We need a wall between the wet filling zone of a bottle filler and the dosing drive behind it. It is hosed from the front every day.

Datum: the columns' front plane, the basin's rim and the machine's middle.

- The columns' inner faces are 585 mm to each side.
- The basin's back plate has its rear face in the plane and rises 35 over the rim. Its hand holes begin 45 below the rim. A shelf meets the plane with its top at 38.
- Behind, the cylinder plate starts at 160, with its top 278 over the rim. The moving crossbar starts at 190.
- Two blocks that steady the nozzle lift's guide rods bear on the wall's front, 210 to each side and 251 up. Each has two M6 screws, 46 apart.
- A sensor box sits 400 to the right, 108 up: two M4 screws 108 apart, and a cable at its middle.

Sixty a year.

Water must stay in front, and the wall also has to hold two guide rods steady. One 2 mm sheet of 304, laser cut with all its holes and folded once, is meant to do both. Alone it is too weak for the rods, so a strap ties each end to its column.

The sheet is 1,166 wide, which leaves 2 mm to each column. Hose water would get through there, so both gaps are closed with silicone once the wall stands between the columns. The columns' front edges are rounded, which makes the bead up to 9 wide. The straps are bedded on the columns in silicone too. Behind its 22 deep lip each column is open, so along the roof's ends the silicone goes on as a rim 5 high, which keeps the water on the roof. The sheet's lower edge lies 40 below the rim. It so overlaps the back plate by 75 for welding, and stays 5 clear of the hand holes.

At the top the sheet turns to the rear as a roof. This rises by 17 over its 150 of depth, so water runs forward, back toward the basin. Its rear edge ends 10 in front of the cylinder plate and 18 above that plate's top.

The fold is 281 up, only 30 above the steadies' screws, where it spreads the rods' push over the sheet's width. But with its ends free the sheet would bend back from its weld at the shelf, 213 below the screws: 100 N at each steady would move it by 200 x 213³ / (3 x 200,000 x 777) = 4 mm. So each end has a stainless strap of 8 x 40, 130 long, 250 up: half of it is welded to the wall's front, and the other half is held to the column's front by an M8 screw and nut. The columns' designer is asked for the screw's hole in each column's front: 9 mm, 615 to the side and 250 up. At that height the nut sits just above the bar inside the column on which the cylinder plate lies, and whose top is 238 up. The roof then works as a beam 150 deep between the columns, and itself gives only 0.04 under the same push. How far the wall gives when a nozzle lands on a bottle is to be tested.

The sensor box gets a 14 mm cable hole and two of 4.5.

The model below has the straps, but not the silicone.

The part in CadQuery (millimetres):

```python
"""Splash wall. Its gaps to the columns are closed with silicone when it is fitted."""

import math
import cadquery as cq

SIDES = (-1, 1)
CLEAR = {4: 4.5, 5: 5.5, 6: 6.6, 8: 9, 10: 11, 12: 13.5, 16: 18}  # clearance holes, ISO 273

LIFT_X = 210
BASIN_TOP = 702
BASIN_T = 2
SPLASH_HALF, SPLASH_LAP, SPLASH_FOLD, SPLASH_EDGE = 583, 40, 983, (150, 1000)
STEADY_Z = 953
STEADY_BOLTS = 46
SENSOR_BOX, SENSOR_BOX_BOLTS = (400, 810), (-54, 54)
STRAP_Z, STRAP_L, STRAP_H, STRAP_T, STRAP_BOLT = 952, 130, 40, 8, 615  # they tie the wall's ends to the columns

BEND_R = 4  # inside radius of the fold
fold_z, edge_z = SPLASH_FOLD - BASIN_TOP, SPLASH_EDGE[1] - BASIN_TOP
lean = math.atan2(edge_z - fold_z, SPLASH_EDGE[0])
inner_z = fold_z - BASIN_T * (1 - math.sin(lean)) / math.cos(lean)

wall = (
    cq.Workplane("YZ")
    .polyline([
        (SPLASH_EDGE[0], edge_z),
        (0, fold_z),
        (0, -SPLASH_LAP),
        (BASIN_T, -SPLASH_LAP),
        (BASIN_T, inner_z),
        (SPLASH_EDGE[0] + BASIN_T * math.sin(lean), edge_z - BASIN_T * math.cos(lean)),
    ])
    .close()
    .extrude(SPLASH_HALF, both=True)
)
wall = wall.edges("|X").edges(cq.selectors.NearestToPointSelector((0, BASIN_T, inner_z))).fillet(BEND_R)
wall = wall.edges("|X").edges(cq.selectors.NearestToPointSelector((0, 0, fold_z))).fillet(BEND_R + BASIN_T)

wall = (
    wall.copyWorkplane(cq.Workplane("XZ"))
    .pushPoints([(s * LIFT_X + k * STEADY_BOLTS / 2, STEADY_Z - BASIN_TOP) for s in SIDES for k in SIDES])
    .circle(CLEAR[6] / 2)
    .cutBlind(-BASIN_T)
)
wall = (
    wall.copyWorkplane(cq.Workplane("XZ"))
    .pushPoints([(SENSOR_BOX[0], SENSOR_BOX[1] - BASIN_TOP)])
    .circle(14 / 2)
    .cutBlind(-BASIN_T)  # for the sensor box's cable
)
wall = (
    wall.copyWorkplane(cq.Workplane("XZ"))
    .pushPoints([(SENSOR_BOX[0] + x, SENSOR_BOX[1] - BASIN_TOP) for x in SENSOR_BOX_BOLTS])
    .circle(CLEAR[4] / 2)
    .cutBlind(-BASIN_T)
)

wall = (
    wall.copyWorkplane(cq.Workplane("XZ"))
    .pushPoints([(s * SPLASH_HALF, STRAP_Z - BASIN_TOP) for s in SIDES])
    .rect(STRAP_L, STRAP_H)
    .extrude(STRAP_T)  # straps, welded to the wall's front
)
wall = (
    wall.copyWorkplane(cq.Workplane("XZ"))
    .pushPoints([(s * STRAP_BOLT, STRAP_Z - BASIN_TOP) for s in SIDES])
    .circle(CLEAR[8] / 2)
    .cutBlind(STRAP_T)
)

result = wall
```
